A laser scanner sits in an opening of a vehicle's nose wall, and the electrical bay lies right behind it. This part keeps floor dust and water out of that bay. Positions in mm: x from the middle, y from the bumper's face, z from the floor.

- Nose wall: rear face at y 174; opening 164 wide, open at the top, wall top at z 251.
- Floor plate below: top at z 108, with 10 mm drain holes at x ±72, y 192 that must stay on the scanner's side.
- Scanner bracket and its screw heads reach back to y 204.
- Electrical gear starts at y 213 behind and x 92 beside it; the deck's underside slopes up from z 251.6 at the nose wall's rear face to z 253.5 at y 209.
- The scanner's lead leaves on the right at y 187, z 170, through a grommet for an 18 mm hole.
- No load but its own weight; 200 a year.

Only 9 mm lies between the scanner's screw heads and the electrical gear, so the wall has to be thin and close. I use one strip of 3 mm S235, laser-cut and bent twice into a U. Three separate plates would add two upright seams to weld tight.

Inside, the U is 164 mm wide, flush with the opening, and its back stands at y 206, 2 mm behind the screw heads. Its outside ends at y 209, clear of the gear. It is 140 mm high, from the floor plate to 3 mm below the top of the nose wall, so its lower edge and both front edges can be welded all along. The two drains fall inside it.

The deck slopes, so a U as high as the nose wall would leave a gap of 0.6 mm at the nose wall and 2.5 mm at the back, and dust and splashes would get through it into the bay. The U therefore ends at z 248, and a strip of soft foam 10 mm wide and 8 mm thick is stuck under the deck along its top edge, which squeezes the foam to between 3.6 and 5.5 mm. Along the back the strip lies from y 202 to 212, clear of the gear.

On both sides of the niche the nose wall itself leaves 0.6 mm under the deck, which this part can't close. I ask the nose wall's designer for a strip of the same foam on its rear face, from the niche to each side wall, 8 mm thick and from z 244 to 254, so that the deck presses its top edge down by about 2 mm.

The inside bend radius is 3 mm, equal to the sheet. The lead's 18 mm hole is cut in the right flank before bending. It is coated together with the frame after welding.

The part in CadQuery (millimetres):

```python
"""Scanner niche. Welded behind the nose wall's opening and on the caster bridge, it shuts the electrical bay round the scanner."""

import cadquery as cq

PLATE = 4
COVER = 3
NOSE_Y = 170
NOSE_TOP = 251
FOAM_ROOM = 3  # the niche ends so far below the nose wall's top, for a foam strip under the sloping deck
LEAD_HOLE = 18
SCANNER_OPENING = 164
NICHE_BACK = 206
SCANNER_LEAD = (187, 170)  # y and z, on its right side
FLOOR_Z = 108  # top of the caster bridge


def block(width, back, radius):
    """An upright block from the nose wall to back, its two rear corners rounded."""
    front = NOSE_Y + PLATE
    return (
        cq.Workplane("XY", origin=(0, front, FLOOR_Z))
        .box(width, back - front, NOSE_TOP - FOAM_ROOM - FLOOR_Z, centered=(True, False, False))
        .edges("|Z and >Y")
        .fillet(radius)
    )


lead_hole = (
    cq.Workplane("YZ", origin=(-SCANNER_OPENING / 2, 0, 0))
    .center(*SCANNER_LEAD)
    .circle(LEAD_HOLE / 2)
    .extrude(-COVER)
)

result = (
    block(SCANNER_OPENING + 2 * COVER, NICHE_BACK + COVER, 2 * COVER)
    .cut(block(SCANNER_OPENING, NICHE_BACK, COVER))
    .cut(lead_hole)
)
```
